- Joins a hanging spray lance to the underside of a drone's motor pod.
- Datum: the motor's axis at the pod's flat floor; x runs outward along the arm, which rises outward by 2.5°.
- Pod: two M4 threads at y = ±31.5 mm, starting 2.5 mm above the floor and 14 mm deep.
- Keep clear: a hose hole 10 mm across at x = 59 mm, a socket at x = 48 mm, y = 31 mm, whose nut is 16 mm across its corners, and a sump 36 mm across at x = -105 mm.
- Lance: a round flange, 32 mm across, whose seat is 55.5 mm below the floor. It has two M4 threads at x = ±10.5 mm, and a 3 mm drain hole at x = 9 mm, y = -8 mm.
- Knocks: 50 N sideways at the lance's tip, 320 mm below the floor.
- Screws to the pod are driven from below.
- Rain, farm chemicals and hosing; no water may stay inside.
- 400 a year.

A knock of 50 N makes 16 N m at the pod, so the foot should be broad and the lance end small. That is a hollow cone, and at 400 a year it is moulded in a plain two-plate tool. Glass-filled nylon stands the chemicals and is stiff enough at 3 mm of wall.

The rim is 135 x 80 mm. It runs from x = -85 to 50 mm and stops 2 mm short of the sump, 4 mm short of the hose hole and 1 mm short of the socket's nut. Across its 80 mm, the knock pulls about 225 N on one screw.

Each pod screw sits at the top of a flute in the cone's side, on a 4 mm ear, so a long key reaches it from below. The flutes open downward and need no slides.

Near the lance's flange the moment is 13 N m, only about 5 MPa in the wall. The floor there is 3 mm thick, with holes for the two M4 screws. A 3 mm hole beside them runs on through the flange. But it is at x = 9 mm, on the high side of the rising arm, and alone it would leave about 1 mm of water at the cone's inner end. So a second hole, 6 mm across at x = -20 mm, cuts through the low corner of floor and wall, 1 mm clear of the flange. It lets that water out, while the first hole lets air in. It opens downward and needs no slide, and it lies where a sideways knock hardly loads the wall.

The model, in CadQuery:

```python
"""Lance bracket. z = 0 is 32.5 mm above the pod's floor."""

import cadquery as cq

CLAMP_Y = 31.5
POD_FLOOR = -32.5
CONE_L = 135
CONE_W = 80
CONE_X = -17.5
CONE_END = -88
CONE_WALL = 3
CONE_EAR = 4
FLANGE_SCREWS = [(0, -10.5), (0, 10.5)]
CONE_DRAIN = (8, 9)
CONE_DRAIN_D = 3
LOW_DRAIN_X = -20  # the cone's inner end is its lowest, as the arm rises outward; the hole clears the flange
LOW_DRAIN_D = 6
LANCE_TURN = -90  # turns the flange's screws, and the drain with them, from across the arm to along it
BOWL_SCREWS = [(0, -CLAMP_Y), (0, CLAMP_Y)]


def recess_profile(z, r):
    """The outline of a screw's recess at height z, open towards +x."""
    points = [(CLAMP_Y - r, -r), (CONE_W, -r - 2), (CONE_W, r + 2), (CLAMP_Y - r, r), (CLAMP_Y - r, -r)]
    return cq.Sketch().polygon(points).vertices("<X").fillet(r - 1).reset().moved(cq.Location((0, 0, z)))


def cone_body(inset):
    """The bracket's cone with a recess for each screw, or with inset the room inside it."""
    x = CONE_X + inset / 6
    length, width = CONE_L - 2.6 * inset, CONE_W - 2.2 * inset
    land = 2
    body = (
        cq.Workplane("XY", origin=(x, 0, POD_FLOOR))
        .slot2D(length, width)
        .workplane(offset=-land)
        .slot2D(length - land / 20, width - land / 20)
        .workplane(offset=CONE_END + inset - (POD_FLOOR - land))
        .center(-x, 0)
        .slot2D(38 - inset, 34 - 1.4 * inset)
        .loft(ruled=True)
    )
    recess = (
        cq.Workplane("XY")
        .placeSketch(
            recess_profile(POD_FLOOR - (0 if inset else CONE_EAR), 4.2 + inset),
            recess_profile(CONE_END, 5.4 + inset),
        )
        .loft(ruled=True)
    )
    for side in (-1, 1):
        body = body.cut(recess.rotate((0, 0, 0), (0, 0, 1), 90 * side))
    return body


part = cone_body(0).cut(cone_body(CONE_WALL))
part = part.cut(
    cq.Workplane("XY", origin=(0, 0, POD_FLOOR)).pushPoints(BOWL_SCREWS).circle(2.25).extrude(-CONE_EAR)
)
for spots, d in ((FLANGE_SCREWS, 4.5), ([CONE_DRAIN], CONE_DRAIN_D)):
    holes = cq.Workplane("XY", origin=(0, 0, CONE_END)).pushPoints(spots).circle(d / 2).extrude(CONE_WALL)
    part = part.cut(holes.rotate((0, 0, 0), (0, 0, 1), LANCE_TURN))
part = part.cut(
    cq.Workplane("XY", origin=(LOW_DRAIN_X, 0, CONE_END))
    .circle(LOW_DRAIN_D / 2)
    .extrude(3 * CONE_WALL)  # high enough to pass the sloping wall
)

result = part
```
